- Turns a motor's rotation into the pull that opens and shuts a robot's claw. It must hold its grip without power.
- Datum: motor-side face of the thrust bearing; distances run towards the claw.
- Bearing: 3202, bore 15 mm, 16 mm wide. A KM2 lock nut, M15 × 1 and 5 mm thick, clamps it from the claw side.
- Motor: flat tang, 4.9 mm thick and 10 mm wide, from −15.5 to −6.5 mm, in a 30 mm bore.
- Travelling nut: bronze, Tr12 × 2, 21 mm long. It sweeps from 37 to 92 mm and must be stopped at 92; at 37 the claw's fingers meet and stop it.
- Load: 5.3 kN either way, 6 kN at peak.
- Wet air, grease. 40 a year.

All features lie on one axis, so the piece is turned from bar, and a slot is milled for the tang. Stainless 303 machines well and doesn't rust inside the claw.

A 22 mm collar carries the pull into the bearing, and the lock nut clamps the bearing against it, so the screw can push as hard as it pulls. The 15.01 mm journal is a light press fit. The collar's end has a slot 5 mm wide and 9 mm deep for the tang.

The Tr12 × 2 thread runs from 26 to 92 mm, so it covers the nut's whole travel. Its lead angle is atan(2 / (π × 11)) = 3.3°, flat enough to lock itself. An M5 thread in the tip takes a screw and washer that stop the nut.

The smallest section under the full pull is the 9.4 mm neck behind the thread: 6,000 N / 69 mm² = 86 MPa in tension. Torsion comes on top, and 303 yields at about 240 MPa.

The part in FreeCAD (millimetres):

```python
"""Claw screw, along z with the claw toward +z. The brief's datum, the bearing's motor-side face, lies at z = 309 (THRUST_S)."""

import FreeCAD as App
import Part
from FreeCAD import Vector

PITCH = {3: 0.5, 4: 0.7, 5: 0.8, 6: 1, 8: 1.25, 10: 1.5, 12: 1, 20: 1.5}  # metric threads; only M5 is used here
LEAD = 0.5  # lead-in of bores and shaft ends
THRUST_S = 309
CLAW_NUT = (365, 386)
CLAW_RANGE = (-19.2, 15)
CLAW_THREAD = (335, CLAW_NUT[1] + CLAW_RANGE[1])
THRUST_THREAD = (THRUST_S + 16.5, CLAW_THREAD[0] - 4)


def section(*corners):
    """Half the section of a round piece, corners (radius, z)."""
    points = [Vector(r, 0, z) for r, z in corners]
    return Part.Face(Part.makePolygon(points + points[:1]))


def revolved(face):
    return face.revolve(Vector(0, 0, 0), Vector(0, 0, 1), 360)


def stepped(start, steps):
    """One side of a section through steps (diameter, up to z), with a lead-in at both ends."""
    line = []
    for d, z in steps:
        line, start = line + [(d / 2, start), (d / 2, z)], z
    (r0, z0), (r1, z1) = line[0], line[-1]
    return [(r0 - LEAD, z0), (r0, z0 + LEAD), *line[1:-1], (r1, z1 - LEAD), (r1 - LEAD, z1)]


def turned(start, outside):
    """The section of a stepped shaft."""
    return section(*stepped(start, outside), (0, outside[-1][1]), (0, start))


def tapped(z, d, depth):
    """Blind thread; the core hole goes three pitches deeper."""
    core = (d - PITCH[d]) / 2
    bottom = z - depth - 3 * PITCH[d]
    return revolved(section((0, z), (d / 2, z), (d / 2, z - depth), (core, z - depth), (core, bottom), (0, bottom)))


screw = revolved(turned(THRUST_S - 15, [(22, THRUST_S), (15.01, THRUST_THREAD[0] - 2), (13.4, THRUST_THREAD[0]), (15, THRUST_THREAD[1]), (9.4, CLAW_THREAD[0]), (12, CLAW_THREAD[1])]))
top = THRUST_THREAD[1]
screw = screw.cut(revolved(section((6.7, top), (8, top), (8, top - 1.3))))  # leads the nut on
screw = screw.cut(tapped(CLAW_THREAD[1], 5, 12))
screw = screw.cut(Part.makeBox(24, 5, 9, Vector(-12, -2.5, THRUST_S - 15)))  # for the motor's tang

result = screw
Part.show(result)
```
